Design the output-end plate of a 25 mm round gearbox. Depths run inward from its outer face; the output shaft is the axis.

- A 2 mm bracket bolts to the outer face with two M3 × 6 screws at x ±8.5.
- The output bush is pressed in from outside: 6.03 mm across, 6.5 mm long under a 7 mm flange.
- Two pillars with M2 threads meet the plate at depth 4, y ±8.5. Their screws must end flush outside.
- A sleeve, 24.2 mm inside and 25 mm outside, ends at depth 2.7.
- Loose 2 mm pins at (5.95, −3.50) and (5.77, 3.40) need room up to depth 0.8. Gears on them must stop at depths 6.15 and 10.45.
- The output gear, 9.52 mm across, turns between depths 6.6 and 10.3.

The wheel puts 30 N on the shaft, 29.5 mm outside the face. Yearly need: 9,000.

The wheel's overhung load tries to tilt the bush, so its seat should be long. The plate is only 4 mm thick where it meets the pillars. A pad 9.6 mm across carries the seat on to 6.15 mm, with 1.8 mm of wall round the bush. Two arms of the same pad reach over the pins and stop the first stack of gears at that depth.

The second stack must stop at 10.45 mm, beside the turning output gear. A slim boss does it, 3.3 mm across at its end, and passes the gear by 0.2 mm.

Zinc die casting forms pad, boss and the spigot for the sleeve in one shot, with 1° of draft on boss and spigot. Bush seat and pin holes are then reamed in one set-up, which fixes the last gear's distance from the shaft. The pin holes are 2.05 mm, an easy slip fit for closing the box, and narrow to 1.75 mm vents that the pins can't leave through. The M3 holes are tapped right through, and the M2 heads are countersunk.

The part in build123d (millimetres):

```python
"""Front plate."""

from itertools import accumulate
from math import acos, degrees, radians, tan
from build123d import *

lead_in = 0.3  # chamfer of bores and spigot
box_d, box_l, face_pitch = 25, 23, 17
rim_t = 2.5
plate_t = 4
spigot_d = 24.1
m2_clear = 2.2
m2_sink_d = 4.6
gear_pin_l = 21.8
pin_slip_d = 2.05
pin_boss_d = 3.3
pad_arm_w = 4
pin_end_play, pin_vent_d = 0.4, 1.75  # the pins, DIN 5402-3 needle rollers, lie between the motor's face and a step in the front plate
bush_d = 6
bush_boss_d = 9.6
ceiling = box_l - plate_t
stack_play = 0.3  # end play of all the gears on one pin
wheel_gap = 2 * stack_play  # at either end of the play, teeth that must not mesh stay 0.3 apart
collar_l = 0.3
gears = {  # the wheel's teeth, shift and width; the pinion's teeth and length. The two most loaded pinions have a full rim under 12 teeth
    "First gear": {"teeth": 22, "shift": 0, "w": 1, "pinion": 10, "l": 1.9},
    "Second gear": {"teeth": 24, "shift": -0.15, "w": 1, "pinion": 11, "l": 1.9},
    "Middle gear": {"teeth": 23, "shift": -0.15, "w": 1, "pinion": 10, "l": 2.5},
    "Fourth gear": {"teeth": 24, "shift": -0.15, "w": 1.6, "pinion": 12, "l": 2.7},
    "Last gear": {"teeth": 22, "shift": -0.1, "w": 2.1, "pinion": 12, "l": 4.3},
}
first_gear_z = 3
*wheel_zs, output_z = accumulate((size["w"] + wheel_gap for size in gears.values()), initial=first_gear_z)
train = [(name, k % 2, z) for k, (name, z) in enumerate(zip(gears, wheel_zs))]  # piece, pin, z
pin_radii, pin_distance = (6.9, 6.7), 6.9
pin_angle = degrees(acos((pin_radii[0] ** 2 + pin_radii[1] ** 2 - pin_distance**2) / (2 * pin_radii[0] * pin_radii[1]))) / 2
pins = [Vector(r, 0).rotate(Axis.Z, a) for r, a in zip(pin_radii, (-pin_angle, pin_angle))]
stack_lengths = [sum(gears[n]["w"] + gears[n]["l"] + collar_l for n, p, _ in train if p == k) for k in (0, 1)]
stack_ends = [(foot - stack_play / 2, foot + length + stack_play / 2) for foot, length in zip(wheel_zs, stack_lengths)]
draft = 1
ON_BASE = (Align.CENTER, Align.CENTER, Align.MIN)


def drafted(r, height):
    """The radius at the other end of a drafted boss; a negative height gives the narrow end."""
    return r + height * tan(radians(draft))


def spigoted_disc():
    """A gearbox plate's drafted rim, and the spigot for the sleeve."""
    with BuildPart() as disc:
        Cone(box_d / 2, drafted(box_d / 2, -rim_t), rim_t, align=ON_BASE)
        with Locations((0, 0, rim_t)):
            Cone(spigot_d / 2, drafted(spigot_d / 2, rim_t - plate_t), plate_t - rim_t, align=ON_BASE)
        chamfer(disc.edges().group_by(Axis.Z)[-1], lead_in)
    return disc.part


def front_plate_casting():
    """The outer face lies at z = 0, and depths run toward -z. Gear and stack heights count from the motor's face, at z = -box_l."""
    short, long = (high for _, high in stack_ends)
    with BuildPart() as plate:
        add(spigoted_disc(), rotation=(180, 0, 0))
        with GridLocations(0, face_pitch, 1, 2):
            CounterSinkHole(m2_clear / 2, m2_sink_d / 2, counter_sink_angle=90)
        with BuildSketch(Plane.XY.offset(short - box_l)):  # one pad holds the bush and keeps the gears on the first pin down
            Circle(bush_boss_d / 2)
            for pin in pins:
                SlotCenterPoint(pin / 2, pin, pad_arm_w)
        extrude(amount=ceiling - short)
        inner_face = plate.faces().filter_by(Plane.XY).group_by(Axis.Z)[1][0]
        fillet(inner_face.inner_wires().sort_by(SortBy.LENGTH)[-1].edges(), 0.4)
        with Locations(pins[1] + (0, 0, long - box_l)):  # a longer boss stops the other gears short of the output gear
            Cone(pin_boss_d / 2, drafted(pin_boss_d / 2, short - long), short - long, align=ON_BASE)
    return plate.part


casting = front_plate_casting()
with BuildPart() as plate:
    add(casting)
    CounterSinkHole(bush_d / 2, bush_d / 2 + lead_in * tan(radians(30)), counter_sink_angle=60)
    for pin, (_, high) in zip(pins, stack_ends):
        with Locations(Pos(pin + (0, 0, high - box_l)) * Rot(180, 0, 0)):
            CounterSinkHole(pin_slip_d / 2, pin_slip_d / 2 + lead_in, gear_pin_l + pin_end_play - high, 90)
            Hole(pin_vent_d / 2)
    with GridLocations(face_pitch, 0, 2, 1):
        Hole(3 / 2)

result = plate.part
```
